This bracket clamps a small display module into the front cover of a desk robot and takes a finger's 50 N on the glass, plus 5 N from a gasket.

Datum: the cover's flat back, at the window's centre; x across, z up. The module's board is 27.3 × 27.8 × 1.2 mm, centred at z = −2.1, its back 3.6 mm in front of the datum, in a pocket of the cover that clears it by 0.3 mm all round. It has 2 mm holes at x ±11.65, z 9.8. Parts fill z −2.8 to −0.2 and 2.0 to 5.8, up to 1.2 mm high; the strip between, 2 mm along each side and the upper corners are bare.

The cover offers screw pilots at x ±17.5, z 0 for ST2.2 × 9.5, 7 mm deep, and at z 7 a 2.6 mm hole (left) and a 3.2 × 2.6 mm slot (right), both 3.5 mm deep at full width.

Leads pass below, within x ±11.5 up to z = −3.2. A 16 mm wide tape tab passes above z = 5.5. The module's own lead leaves the pin row on the board's back at z = 10.3 and passes above too, within x ±8. Room: 41.5 mm wide, z −9 to 13.5. Build 400 yearly.

Leads below and a tab above leave an H: two sides joined by a bar from z = −2.6 to 4.2. The gaps are 23.2 mm below and 20 mm above.

It is a solid PLA print, lying on its back. The lands come out as top faces without support, and a push on the glass bends the bar along its layers.

Lands bear on the board's bare sides, and a 1.2 mm rib bears on the bare strip, 0.5 mm clear of the solder on either side. Elsewhere a 1.8 mm relief clears the tallest part by 0.6 mm.

Each screw takes 27.5 N. At mid-span that makes 27.5 × 17.5 = 481 N·mm, and the bar's 6.8 × 5.2 mm gives 16 MPa without counting the rib. The plate is 3.4 mm thick at the screws, so 6.1 mm of screw enters the cover.

Pegs of 1.8 mm in the board's holes and the left 2.4 mm dowel in the cover each have 0.1 mm of play a side, which places the picture within 0.2 mm.

CAD program (FreeCAD, mm):

```python
"""Display carrier. It holds the display against the gasket, and takes a push on the glass to the cover's back.

The origin lies on the desk under the middle of the face, and y runs back from the face; the brief's datum is at y = 8, z = 22.
"""

import FreeCAD as App
import Part
from FreeCAD import Vector

COVER_DEPTH = 5
WINDOW_Z = 22
WALL, RIB, LEAD_IN, BREAK = 2, 1.2, 0.4, 0.3
LIP_LENGTH = 3
LIP_END = COVER_DEPTH + LIP_LENGTH
SCREW_GRIP = 3.4
SCREW_CLEAR = 2.6
OLED_W, OLED_H, OLED_T = 27.3, 27.8, 1.2
OLED_HOLE, OLED_HOLE_X, OLED_HOLE_Z = 2, 23.3, 23.8
GLASS_T = 1.7
CHIP_ROW_UP, CHIP_PADS, SUPPLY_ROW_UP, SUPPLY_PADS = 0.6, 2.6, 6, 3.8  # the two rows of parts on its back, and their width over the solder
LIT_OFFSET = 2.1  # the lit area lies this far toward the pins
OLED_Z = WINDOW_Z - LIT_OFFSET
BEZEL_T = 0.8
GASKET_T = 1
GASKET_SQUEEZE = 0.3
GLASS_Y = BEZEL_T + GASKET_T - GASKET_SQUEEZE
OLED_Y = GLASS_Y + GLASS_T
CARRIER_W, CARRIER_SCREW_SPAN, CARRIER_FOOT, BAR_BOTTOM, BAR_TOP = 40.4, 35, 15, 19.4, 26.2
ARM_GAP, LEG_GAP, PART_ROOM, RELIEF_DEEP = 20, 23.2, 0.5, 1.8
DOWEL_D, DOWEL_L, DOWEL_Z, PEG_PLAY = 2.4, 2.4, 29, 0.1


def block(width, height, y, depth, z):
    """A box centred on x = 0, from y back and from z up."""
    return Part.makeBox(width, depth, height, Vector(-width / 2, y, z))


def rounded_block(width, height, radius, y, depth, z):
    """The same box, with its four edges along y rounded."""
    box = block(width, height, y, depth, z)
    return box.makeFillet(radius, [e for e in box.Edges if e.BoundBox.YLength > depth / 2])


def edges_at(shape, y):
    return [e for e in shape.Edges if abs(e.BoundBox.YMin - y) < 0.01 and abs(e.BoundBox.YMax - y) < 0.01]


land, top = OLED_Y + OLED_T, OLED_Z + OLED_H / 2
back = LIP_END + SCREW_GRIP

# The H: the tape tab and the module's own lead pass above its bar, and leads pass below it
carrier = rounded_block(CARRIER_W, top - CARRIER_FOOT, WALL, land, back - land, CARRIER_FOOT)
carrier = carrier.cut(rounded_block(ARM_GAP, OLED_H, 1, land - 1, back - land + 2, BAR_TOP))
carrier = carrier.cut(rounded_block(LEG_GAP, OLED_H, 1, land - 1, back - land + 2, BAR_BOTTOM - OLED_H))
carrier = carrier.makeChamfer(BREAK, edges_at(carrier, back))

# Lands along the board's two sides and across its middle
for x in (-OLED_W / 2 - CARRIER_W, OLED_W / 2):
    carrier = carrier.cut(Part.makeBox(CARRIER_W, LIP_END - land + 1, OLED_H, Vector(x, land - 1, top + 1 - OLED_H)))

# The relief over both rows of parts leaves a rib on the bare strip between them, behind the window's middle
relief_top = OLED_Z + SUPPLY_ROW_UP + SUPPLY_PADS / 2 + PART_ROOM
rib_bottom = OLED_Z + CHIP_ROW_UP + CHIP_PADS / 2 + PART_ROOM
relief = block(LEG_GAP, OLED_H, land, RELIEF_DEEP, relief_top - OLED_H)
relief = relief.cut(block(LEG_GAP, RIB, land, RELIEF_DEEP, rib_bottom))
carrier = carrier.cut(relief)

# Two pegs in the module's upper holes, and two dowels in the cover, put the lit area in the window
for y, d, length, z, span in (
    (land, OLED_HOLE - 2 * PEG_PLAY, OLED_T + LEAD_IN, OLED_Z + OLED_HOLE_Z / 2, OLED_HOLE_X),
    (LIP_END, DOWEL_D, DOWEL_L, DOWEL_Z, CARRIER_SCREW_SPAN),
):
    for x in (-span / 2, span / 2):
        peg = Part.makeCylinder(d / 2, length, Vector(x, y, z), Vector(0, -1, 0))
        peg = peg.makeChamfer(BREAK, edges_at(peg, y - length))
        carrier = carrier.fuse(peg)

for x in (-CARRIER_SCREW_SPAN / 2, CARRIER_SCREW_SPAN / 2):
    carrier = carrier.cut(Part.makeCylinder(SCREW_CLEAR / 2, SCREW_GRIP, Vector(x, LIP_END, WINDOW_Z), Vector(0, 1, 0)))

result = carrier.removeSplitter()
Part.show(result)
```
